A deck chair's cloth sling ends at the knees in a sewn pocket, 436 mm wide, that passes through a 5 mm slot between two cross rails. Something in the pocket must stop it from being pulled back, under up to 2.3 kN spread along the slot. It lies behind the cross rails, which are 22 mm thick with R5 edges, and between two side rails 448 mm apart, a distance that may come out 0.8 mm short. The side rails reach 25 mm either side of the slot's middle, and the folded chair may be 80 mm thick. With the sling slack, the user draws the pocket clear of the side rails and changes the cloth by hand, without tools. Sun, rain and salt air reach everything. One goes in each of 5,000 chairs a year.

A plain round rod does this: it slides into a pocket from the side, has no long edge to cut the cloth, and wedges evenly against both cross rails. Because they support it all along the slot, it hardly bends, and its thickness only has to keep it from passing. At 18 mm it is 3.6 times the slot's width. It stands less than 4 mm below the side rails, cloth included, so the folded chair stays near 54 mm.

Teak dowel stands the weather and needs only sawing to length, sanding and oiling. The length is 445.2 mm, which leaves 1.4 mm at each end. A rod sawn 0.8 mm long therefore still enters a frame that is 0.8 mm narrow, while the side rails keep it from working out of the pocket. Centred, it stands more than 4 mm out of the pocket at each end, so the cloth is held over its full width.

The part in CadQuery (millimetres):

```python
"""Front keeper rod."""

import cadquery as cq

WIDTH = 600  # over the prop arms
THICK = 24  # of all side rails
GAP = 2  # between neighbouring frames
PROP_INSIDE = WIDTH - 2 * THICK
BACK_INSIDE = PROP_INSIDE - 2 * (GAP + THICK)
SEAT_INSIDE = BACK_INSIDE - 2 * (GAP + THICK)
FRONT_ROD_D = 18
FRONT_END_PLAY = 1.4
diameter = FRONT_ROD_D
length = SEAT_INSIDE - 2 * FRONT_END_PLAY

result = cq.Workplane("XY").circle(diameter / 2).extrude(-length)
```
